- Job: carries the mode wheel of a hand pipette and moves a magnet over one of two Hall switches. Datum: wheel's axis, z up from the circuit board.
- Encoder in the middle: body to z 4.5, 7 mm neck to z 9.5, 6 mm shaft above.
- Magnet, 3 × 2 mm: radius 12, in front at rest, lower face at z 2.4.
- Cap: bearing 12.3 mm in bore from z 6.3, ceiling at z 9.5; stops at radius 8.7 to 10.5 meet a 5 mm wide arm at ±25°.
- Centring spring: 17.2 mm outside, above z 6.3. Its legs point rearward and pinch a post inside radius 11 with up to 50 N·mm.
- Wheel: sits at z 11.2, bore 9.5 mm narrowing upward to 9.3, snap ledge at z 21; four keys, 1.5 mm wide, at 45° from z 14.5 up.
- Knob above, down to z 23.5.
- Abuse: 0.5 N·m on the wheel.
- 20,000 a year.

Turning force and snap must not share the same prongs, or a rough twist could unlatch the wheel. Above z 14.5 the tube is slotted into four. The front and rear prongs are stiff, and the wheel's keys bear on their flanks: 500 / (2 × 4.25) = 59 N on each of two. The two side prongs stand clear of the keys and only carry the barbs.

These snap arms are 6.65 mm long to the barb, about 1.1 mm thick and flex 0.4 mm, a strain of 1.5 × 1.1 × 0.4 / 6.65² = 1.5 %. Unfilled nylon bears that, and it also runs well in the cap's plastic bearing.

The journal is 12 mm across. Below it a 1.2 mm disc extends forward as the magnet's arm. The cap's stops meet this arm just outside the disc, so it hardly bends. Rearward the disc carries the post for the spring, between radii 9.3 and 10.7. The bore narrows above the encoder's neck, which leaves the prongs their thickness. Injection moulded, with slides for the barbs.

CAD program (build123d, mm):

```python
"""Hub. Here the circuit board's upper face lies at z 200, so the brief's z 0 is z 200; the front is toward -Y."""

from build123d import *

CUT, CLIP = Mode.SUBTRACT, Mode.INTERSECT
UP = (Align.CENTER, Align.CENTER, Align.MIN)
SIDES = (-1, 1)
DRAFT = 0.6
CAP_CEILING = 209.5
BARB = 0.4
WHEEL_Z = 211.2
WHEEL_FLOOR = 9.8
KNOB_Z = 223.3
HUB_Z = 205
HUB_T = 1.2
JOURNAL_D = 12
HUB_D = 9.4
KEY_Z = 214.5
KEY_W = 1.6
ARM_W = 5
MAGNET_R = 12
MAGNET_Z = 202.4
MAGNET = (3, 2)
HUB_SNAP_W = 3
CENTRING_WIRE = 0.8
CENTRING_R = 8.2
LEG_ANGLE = 15
LEG_BEND = 1.2
HUB_POST = (9.3, 10.7)


def spin(*profile, mode=Mode.ADD):
    """Revolves an outline of (r, z) about Z."""
    return revolve(Face(Wire.make_polygon([(r, 0, z) for r, z in profile])), Axis.Z, mode=mode)


def spring_post(inner, outer):
    """The outline of a post that stands between the centring spring's legs."""
    with BuildSketch() as post:
        Circle(outer)
        Circle(inner, mode=CUT)
        with Locations(*[Rot(0, 0, -side * LEG_ANGLE) * Pos(side * (outer + LEG_BEND - CENTRING_WIRE / 2), 0) for side in SIDES]):
            Rectangle(2 * outer, 3 * outer, mode=CUT)
    return post.sketch


r, deck, catch = HUB_D / 2, HUB_Z + HUB_T, WHEEL_Z + WHEEL_FLOOR + 0.15
with BuildPart() as barbs:
    spin((r - 0.5, catch), (r + BARB - 0.07, catch), (r + BARB - 0.07, catch + 0.4), (r - 0.25, catch + 1.6), (r - 0.5, catch + 1.6))
    Box(20, HUB_SNAP_W, 2 * KNOB_Z + 10, mode=CLIP)
with BuildPart() as hub:
    with BuildSketch(Plane.XY.offset(HUB_Z)):
        Circle(CENTRING_R + 0.4)
        with Locations((0, -MAGNET_R / 2)):
            SlotCenterToCenter(MAGNET_R, ARM_W, rotation=90)
        add(spring_post(CENTRING_R, HUB_POST[1]))
    extrude(amount=HUB_T)
    with BuildSketch(Plane.XY.offset(deck)):
        add(spring_post(*HUB_POST))
    extrude(amount=CAP_CEILING - deck - 0.2, taper=DRAFT)
    chamfer(hub.edges().group_by(Axis.Z)[-1].sort_by(SortBy.LENGTH)[:2], 0.3)
    with Locations((0, -MAGNET_R, MAGNET_Z)):
        Cylinder(ARM_W / 2, HUB_Z - MAGNET_Z, align=UP)
        Cylinder(MAGNET[0] / 2 + 0.04, MAGNET[1], align=UP, mode=CUT)
    spin((0, deck), (JOURNAL_D / 2 + 0.06, deck), (JOURNAL_D / 2, WHEEL_Z), (r - 0.02, WHEEL_Z), (r - 0.15, catch + 1.6), (0, catch + 1.6))
    add(barbs)
    spin((0, HUB_Z), (r, HUB_Z), (r - 0.1, WHEEL_Z - 1.5), (r - 1.15, WHEEL_Z - 0.5), (r - 1.2, KEY_Z), (r - 1.1, catch + 1.6), (0, catch + 1.6), mode=CUT)
    with BuildSketch(Plane.XY.offset(KEY_Z)):  # the wheel's keys flank the two stiff prongs; the snap arms stand clear of them
        with PolarLocations(r - 0.5, 4, 45):
            Rectangle(3, KEY_W)
    extrude(amount=10, taper=-DRAFT, mode=CUT)
    with BuildSketch(Plane.XY.offset(KEY_Z)):
        with GridLocations(HUB_D - 1, HUB_SNAP_W + 1.6, 2, 2):
            Rectangle(3, 1.3)
    extrude(amount=10, taper=-DRAFT, mode=CUT)

result = hub.part
```
